A plate reader needs a heated roof over its dark sample chamber, to hold 55 °C in a 22 °C room and keep the plates' lids free of condensation; 600 are needed a year. It hangs under a flat deck from which three lens barrels, 26 mm across, reach 10 mm down: measured from the first one's axis, the others stand at x 0, y 63 and at x 22, y 35. On top it carries two stick-on 30 W foil heaters, 0.5 mm thick, covering x -82 to 112 and y -88 to 85 and 89 to 210, while the stage's highest part sweeps past 12 mm below the deck, a pin hangs at x 6, y -123 and a cable grommet, 22 mm across, sits at x 70, y 245.

The roof has to spread 60 W evenly and still let three lens barrels through. A flat 3 mm sheet of aluminium 6061-T6 does this, because it carries heat into the strips that the foils leave bare. It is laser-cut, and anodised black against stray light.

At 200 x 330 mm it covers both foils, with 15 to 17 mm left beyond their ends for four M3 screws. Held 7 mm below the deck, its underside is level with the barrels' ends and 2 mm above the moving stage. The screws' heads hang below it, so they are button heads, 1.65 mm high, which still leaves 0.35 mm.

From 22 to 55 °C the sheet grows 312 x 0.0000236 x 33 = 0.24 mm between the two rows of screws. The 3.4 mm holes give 0.2 mm at each end, 0.4 mm in all, so it does not buckle. The barrels' openings are 28 mm, which leaves 1 mm all round for the same growth and for fitting.

The model, in OpenSCAD:

```openscad
// Heated ceiling. The first barrel's axis stands at x -30, y -95; z 0 is the underside.

$fn = 96;

eps = 0.01;
CLEAR = 3.4;  // clearance holes
HEAT_T = 3;
HEAT_X = [-115, 85];
HEAT_Y = [-200, 130];
HEAT_HOLES = [for (x = [HEAT_X[0] + 7, HEAT_X[1] - 7], y = [-190, 122]) [x, y]];
SCOPE = [-30, -95];  // the first barrel's axis
FILTER_HEAD = [-8, -60];
MONO_HEAD = [SCOPE[0], -32];
HEADS = [SCOPE, FILTER_HEAD, MONO_HEAD];
HEAD_D = 28;

// Holes at points, up through a plate of thickness t
module holes(d, points, t) {
    for (p = points)
        translate([p[0], p[1], -eps])
            cylinder(d = d, h = t + 2 * eps);
}

module slab(x, y, t, r = 3) {
    linear_extrude(t)
        offset(r)
            translate([x[0] + r, y[0] + r])
                square([x[1] - x[0] - 2 * r, y[1] - y[0] - 2 * r]);
}

difference() {
    slab(HEAT_X, HEAT_Y, HEAT_T);
    holes(HEAD_D, HEADS, HEAT_T);
    holes(CLEAR, HEAT_HOLES, HEAT_T);
}
```
